Top of a quadcopter motor's turning bell; it joins rotor ring, shaft and propeller. Datum: plane of the magnets' upper ends, on the axis.
- Steel ring: 54 outside, 50 bore, upper face at +3.5. It must stay tight at -20 °C.
- Fourteen magnets, 7.4 wide and 1.2 thick, are bonded inside the ring below the datum and need even spacing.
- The stator's iron, 47 across, reaches up to the datum. Its windings rise to +3.5 within radius 22. A landing can push the bell down 1.4.
- Shaft: 6.03 seat, with a collar whose top is at +7.
- Propeller sits at +13, centred by the shaft; some types bolt on with four M3 on a 12 circle.
- Loads: 79 N upward, 1.65 N m, 16,100 rpm.
- The windings need cooling air.
- 1,200 a year.

Everything that must run true is turned first, from 7075 aluminium for strength at low weight.

The spigot is 50.08 in the ring's 50 bore, about 0.05 to 0.11 tight. Aluminium shrinks more than steel, and at -20 °C that costs 50 x 11e-6 x 40 = 0.022, so the joint holds. Below the spigot a thin skirt, slotted 7.4 wide in fourteen places, spaces the magnets while they are bonded. It is 47.8 inside and turns round the stator's iron with 0.4 to spare on each side.

Inside, the ceiling lies at 7 and slopes to 5 near the rim. It clears the windings by over 2 mm, which leaves room for the 1.4 drop.

Then the top is milled to five forked spokes, and the gaps let air through to the windings. A 90° point bevels the spokes' edges. The hub, 18 across, gives the propeller a flat seat at 13 and has four M3 holes. A small chamfer under the 6 mm bore leads the shaft in.

The part in CadQuery (millimetres):

```python
"""Bell top."""

from math import cos, hypot, radians, sin, sqrt
import cadquery as cq

LEAD_IN = 0.3
BELL_D = 54
RING_BORE = 50  # leaves a wall that carries the magnets' flux below the steel's knee
MAGNETS = 14
MAGNET_ANGLE = 17
COMB_H, COMB_SLOT_W = 2.5, 7.4  # teeth under the spigot space the magnets, with 0.09 of play
SPIGOT_H, RIM_H, TOP_H, PRESS = 3.5, 5.5, 13, 0.08
HUB_R, CROWN_R, CROWN_H, RIM_R, FACET_R = 9, 21.5, 10.5, 24.6, 26.4
SKIRT_R, SKIRT_H, CEILING_R, CEILING_H = 23.9, 5, 19, 7
SPOKES, SPOKE_ROOT_R, SPOKE_NECK, SPOKE_END, WINDOW_R = 5, 10.4, (17.5, 3.2), (30, 2.7), 1.7
ROOT_FILLET, FORK_FILLET = 2, 1.25
FORK = [(HUB_R, -3.2, FORK_FILLET), (19, 0, FORK_FILLET), (HUB_R, 3.2, FORK_FILLET)]
SPOKE_BEVEL, FORK_BEVEL, CORNER_DIP, DIMPLE_AT, DIMPLE_D, DIAMOND_FROM, DIAMOND_TO = 0.6, 0.5, 0.1, 9.2, 3.6, 18, 25.5  # all cut with a 90 degree point
PROP_SCREW_CIRCLE = 12  # four M3 for a bolted propeller
SHAFT_D = 6


def turned(v, angle):
    """A vector turned about the Z axis."""
    c, s = cos(radians(angle)), sin(radians(angle))
    return cq.Vector(v.x * c - v.y * s, v.x * s + v.y * c, v.z)


def each_spoke(body):
    """Copies of a body, one for every spoke."""
    shape = body.val()
    return cq.Workplane("XY").polarArray(0, 0, 360, SPOKES).eachpoint(lambda loc: shape.moved(loc))


def rounded(corners):
    """A prism on a polygon of (x, y, corner radius)."""
    prism = cq.Workplane("XY").polyline([c[:2] for c in corners]).close().extrude(TOP_H)
    for x, y, radius in corners:
        if radius:
            prism = prism.edges(cq.selectors.NearestToPointSelector((x, y, TOP_H / 2))).fillet(radius)
    return prism


def spoke_gap():
    """The opening between the first two spokes, carried on past the rim."""
    pitch = 360 / SPOKES
    root = turned(cq.Vector(SPOKE_ROOT_R, 0, 0), pitch / 2)
    end, neck = (turned(cq.Vector(x, -y, 0), pitch) for x, y in (SPOKE_END, SPOKE_NECK))
    far = turned(cq.Vector(1.5 * SPOKE_END[0], 0, 0), pitch / 2)
    return rounded([(root.x, root.y, ROOT_FILLET), (*SPOKE_NECK, 6), (*SPOKE_END, 0), (far.x, far.y, 0), (end.x, end.y, 0), (neck.x, neck.y, 6)])


def bell_window():
    return (
        spoke_gap()
        .intersect(cq.Workplane("XY").circle(RIM_R).extrude(TOP_H))
        .edges("|Z")
        .filter(lambda e: hypot(e.Center().x, e.Center().y) > RIM_R - 0.01)
        .fillet(WINDOW_R)
    )


DIMPLE = cq.Vector(DIMPLE_AT, 0, TOP_H - DIMPLE_D / 2)


def crown(r):
    """The height of the spokes' gentle slope at a radius."""
    return TOP_H + (CROWN_H - TOP_H) * (r - HUB_R) / (CROWN_R - HUB_R)


def bevel_tip(before, corner, after, away, bevel):
    """Where a 90 degree point stands, away from both edges of an opening that meet at a corner, to bevel them. The opening lies to their left."""
    a, b = (turned((cq.Vector(q) - cq.Vector(p)).normalized(), 90) for p, q in ((before, corner), (corner, after)))
    at = cq.Vector(corner) + (a + b) * (away / (1 + a.dot(b)))
    return at + cq.Vector(0, 0, crown((at - (a + b) * (away / 2)).Length) - away - bevel)


def spoke_bevels():
    """Where the point dips and runs for one spoke: round the gap beside it, round its fork, and through the diamond at its knee."""
    def mirrored(p):
        return turned(cq.Vector(p.x, -p.y, p.z), 360 / SPOKES)

    flank = [turned(cq.Vector(SPOKE_ROOT_R, 0, 0), 180 / SPOKES), cq.Vector(*SPOKE_NECK, 0), cq.Vector(*SPOKE_END, 0)]
    root, neck, end = (bevel_tip(*edges, ROOT_FILLET, SPOKE_BEVEL) for edges in ((mirrored(flank[1]), *flank[:2]), flank, (*flank[1:], flank[2] * 2 - flank[1])))
    left, point, right = (bevel_tip(FORK[k - 1][:2], FORK[k][:2], FORK[(k + 1) % 3][:2], FORK_FILLET, FORK_BEVEL) for k in range(3))
    along = [(root, neck + (neck - root) * (1 / 25)), (neck + (neck - end) * (1 / 40), (neck + end) * 0.5)]  # the two overlap at the neck, and run out past the knee
    diamond = cq.Vector(DIAMOND_FROM, 0, crown(DIAMOND_FROM)), cq.Vector(DIAMOND_TO, 0, RIM_H + FACET_R - DIAMOND_TO)
    return [p - cq.Vector(0, 0, CORNER_DIP) for p in (root, left, point, right)], [*along, *[(mirrored(a), mirrored(b)) for a, b in along], (left, point), (right, point), diamond]


def spot(tip, height=3.5):
    """The hollow that a 90 degree point leaves where it dips."""
    plane = cq.Plane(origin=tip, xDir=(-1, 0.2, 0), normal=(0, 0, 1))
    return cq.Workplane(obj=cq.Solid.makeCone(0, height, height).moved(cq.Location(plane)))


def vee(a, b, height=4):
    """The groove that a 90 degree point leaves from a to b."""
    run = b - a
    level, slope = cq.Vector(run.x, run.y, 0).normalized(), run.z / hypot(run.x, run.y)
    lips = [a + (level * slope + turned(level, turn) * sqrt(1 - slope ** 2) + cq.Vector(0, 0, 1)) * height for turn in (90, -90)]
    face = cq.Face.makeFromWires(cq.Wire.makePolygon([a, *lips], close=True))
    return cq.Workplane(obj=cq.Solid.extrudeLinear(face, run))


spigot, gap, window, fork = (RING_BORE + PRESS) / 2, spoke_gap(), bell_window(), rounded(FORK)
corners, runs = spoke_bevels()

top = (
    cq.Workplane("XZ")
    .polyline([(0, CEILING_H), (CEILING_R, CEILING_H), (SKIRT_R, SKIRT_H), (SKIRT_R, -COMB_H), (spigot - LEAD_IN, -COMB_H), (spigot - LEAD_IN, 0), (spigot, LEAD_IN),
               (spigot, SPIGOT_H), (BELL_D / 2, SPIGOT_H), (BELL_D / 2, RIM_H), (FACET_R, RIM_H), (CROWN_R, CROWN_H), (HUB_R, TOP_H), (0, TOP_H)])
    .close()
    .revolve(360, (0, 0, 0), (0, 1, 0))
)
top = top.cut(
    cq.Workplane("XY")
    .polarArray(SKIRT_R, MAGNET_ANGLE / 2, 360, MAGNETS)
    .rect(4, COMB_SLOT_W)
    .extrude(-COMB_H)
)
top = top.cut(each_spoke(spot(DIMPLE)))
top = top.cut(each_spoke(gap.translate((0, 0, RIM_H))))
top = top.cut(each_spoke(window.translate((0, 0, SKIRT_H))))
top = top.cut(each_spoke(fork.translate((0, 0, SKIRT_H))))
for tip in corners:
    top = top.cut(each_spoke(spot(tip)))
for a, b in runs:
    top = top.cut(each_spoke(vee(a, b)))
top = (
    top.faces(">Z")
    .workplane(origin=(0, 0, TOP_H))
    .hole(SHAFT_D)
    .polarArray(PROP_SCREW_CIRCLE / 2, 45, 360, 4)
    .hole(3)
)
top = top.cut(cq.Workplane(obj=cq.Solid.makeCone(SHAFT_D / 2 + LEAD_IN, SHAFT_D / 2, LEAD_IN, cq.Vector(0, 0, CEILING_H))))

result = top
```
